Where two coils of 6 mm steel water tube meet in a coupling, their bending must not pass through the coupling's threads. Your part carries that bending round it.

Put the datum at the middle of the first tube clamp. A second clamp stands 90 mm along the tube. Each clamp is 20 mm long and 34 mm wide and has two M5 screws 20 mm apart, across the tube. The tube's axis lies 14 mm above the clamps' feet. The screws of the first clamp pass through your part and end in a support, and those of the second reach 7 mm into your part. Between the clamps lies the coupling, 19 mm across flats and 63 mm long with its glands.

The bending moment is up to 7.7 N m, about the axis across the part's width, and it reverses. Spray is constant. We use 600 a year.

The part has to be much stiffer than the tube it relieves. A flat bar 34 mm wide and 10 mm thick in 6061 has 69,000 × 2,833 = 195 N m² against the steel tube's 12, so it is about sixteen times as stiff. At the weakest section, through the screw holes, 7.7 N m gives 20 MPa.

The bar is 110 mm long, so both clamps stand on it fully. The coupling's corners reach 11 mm from the tube's axis, which leaves 3 mm over a flat bar, so no recess is needed.

At the first clamp the two holes are plain, 5.5 mm, and let the screws through to the support. At the second they are tapped M5 right through. The screws reach 7 mm in, which gives 1.4 diameters of thread. The clamp pries on its edge, 10 mm from the screws, so 7.7 N m pulls each of the two with 385 N, and the thread bears that easily.

A laser cuts the outline from plate. The four holes are drilled, because the 4.2 mm that an M5 tap needs is too narrow for a clean laser cut through 10 mm. Tumbling removes the sharp edges and anodising protects it from the spray.

The part in CadQuery (millimetres):

```python
"""Splint. The origin lies on a broad face, in line with the middle of the first clamp; x runs along the tube to the second."""

import cadquery as cq

CLEAR = {3: 3.4, 4: 4.5, 5: 5.5, 6: 6.6, 8: 9, 10: 11, 12: 13, 16: 18}
CLAMP, CLAMP_PITCH = (20, 34, 14), 20  # one half of a tube clamp
SPLINT_PITCH, SPLINT_T = 90, 10  # a splint with a clamp at each end takes a coil's moment past a coupling's threads

CLAMP_SCREWS = [(0, -CLAMP_PITCH / 2), (0, CLAMP_PITCH / 2)]

splint = (
    cq.Workplane("XY", origin=(SPLINT_PITCH / 2, 0, 0))
    .box(SPLINT_PITCH + CLAMP[0], CLAMP[1], SPLINT_T, centered=(True, True, False))
    .edges("|Z")
    .fillet(3)
    .faces(">Z")
    .workplane(origin=(0, 0, SPLINT_T))
    .pushPoints(CLAMP_SCREWS)
    .hole(CLEAR[5])
    .faces(">Z")
    .workplane(origin=(SPLINT_PITCH, 0, SPLINT_T))
    .pushPoints(CLAMP_SCREWS)
    .hole(5)
)

result = splint
```
